- Carries about 6 kg of control electrics upright inside a mobile cart, and must itself be earthed.
- Datum: X from the midline between two posts, Z above the floor, in mm. M6 slot nuts are available in the posts at X = ±202.5 and in a cross rail at Z = 489.5.
- Room: X ±230, between the blocks that hold the side panels, and Z 125 to 512.
- Three drives: M4 points at X = -50, 5, 60, Z = 315 and 465. Filter: M4 at X = 135, Z = 338 and 422. Terminal rail: M4 at X = -152.5 and 147.5, Z = 205.
- Circuit board: supports 90 x 60 apart, centred on (0, 268), on the front face; drives, filter and rail are on the rear face.
- Cables pass at (-130, 410) and (-105, 270), through 32 mm grommets.
- Ten a year; everything is wired on the bench first.

Since the electrics are wired before they enter the cart, they need one stiff carrier that lifts in whole. A single sheet, 434 x 355 mm, reaches both posts and the cross rail, where six M6 screws hold it: four on the posts and two on the rail.

I choose 4 mm 5052. An M4 thread gets 5.7 turns in it, so the drives, filter and rail screw straight in from one side, with no nuts behind to reach. Bare aluminium also spreads the drives' heat and joins their cases to one earth point, a pressed stud at (-160, 310).

Laser cutting gives the outline and openings in one go; the ten M4 threads and the holes for standoffs and stud are then drilled. There are no bends. Corners have a 5 mm radius, so they don't catch wires on the way in.

The model, in build123d:

```python
"""Back plate, seen from the cart's front. X = 0 lies 270 mm to the right of the brief's midline, Y is the brief's Z, and z = 0 is the rear face."""

from build123d import *

CLEAR = {3: 3.4, 4: 4.5, 5: 5.5, 6: 6.6, 8: 9, 10: 11}
CART_W = 540
P = 45
FRONT_RAIL_Z = 467
SHEET_T = 4  # the plate's thickness
BACK_PLATE = (434, 150, 505)  # width, foot, top
GLAND_AT, WIRE_HOLE_AT, GROMMET = (-400, 410), (-375, 270), 32
DRIVES_X, DRIVES_Z, DRIVE_HOLES, FILTER_AT, FILTER_HOLES = (-320, -265, -210), 390, 150, (-135, 380), 84
DIN_Z = 205
DIN_X = -272.5
DIN_HOLES = 300
BOARD_AT = (-270, 268)
BOARD_HOLES = (90, 60)
STANDOFF_D = 4.2
EARTH_AT = (-430, 310)


def corners(w, h, centre=(0, 0)):
    return [(centre[0] + i * w / 2, centre[1] + j * h / 2) for i in (-1, 1) for j in (-1, 1)]


CORES_X = (-P / 2, -1.5 * P, 1.5 * P - CART_W, P / 2 - CART_W)
BACK_PLATE_SCREWS = [((x, z), 90) for x in CORES_X[1:3] for z in (180, 440)] + [((x, FRONT_RAIL_Z + P / 2), 0) for x in (-130, 130 - CART_W)]
BACK_PLATE_TAPS = [(x, DRIVES_Z + j * DRIVE_HOLES / 2) for x in DRIVES_X for j in (-1, 1)] + [(FILTER_AT[0], FILTER_AT[1] + j * FILTER_HOLES / 2) for j in (-1, 1)] + [(DIN_X + i * DIN_HOLES / 2, DIN_Z) for i in (-1, 1)]


def box_between(x0, y0, x1, y1, r=0):
    with BuildSketch() as sketch:
        with Locations(((x0 + x1) / 2, (y0 + y1) / 2)):
            RectangleRounded(x1 - x0, y1 - y0, r) if r else Rectangle(x1 - x0, y1 - y0)
    return sketch.sketch


def plate(outline, thickness, holes=(), cutouts=()):
    """A flat piece: its outline, round holes as (diameter, points), and other cut-outs."""
    with BuildPart() as part:
        with BuildSketch():
            add(outline)
            for d, points in holes:
                with Locations(*points):
                    Circle(d / 2, mode=Mode.SUBTRACT)
            for cutout in cutouts:
                add(cutout, mode=Mode.SUBTRACT)
        extrude(amount=thickness, dir=(0, 0, 1))
    return part.part


width, foot, top = BACK_PLATE
outline = box_between(-(CART_W + width) / 2, foot, (width - CART_W) / 2, top, 5)

result = plate(outline, SHEET_T, [(CLEAR[6], [p for p, _ in BACK_PLATE_SCREWS]), (4, BACK_PLATE_TAPS), (STANDOFF_D, corners(*BOARD_HOLES, BOARD_AT)), (5, [EARTH_AT]), (GROMMET, [GLAND_AT, WIRE_HOLE_AT])])
```
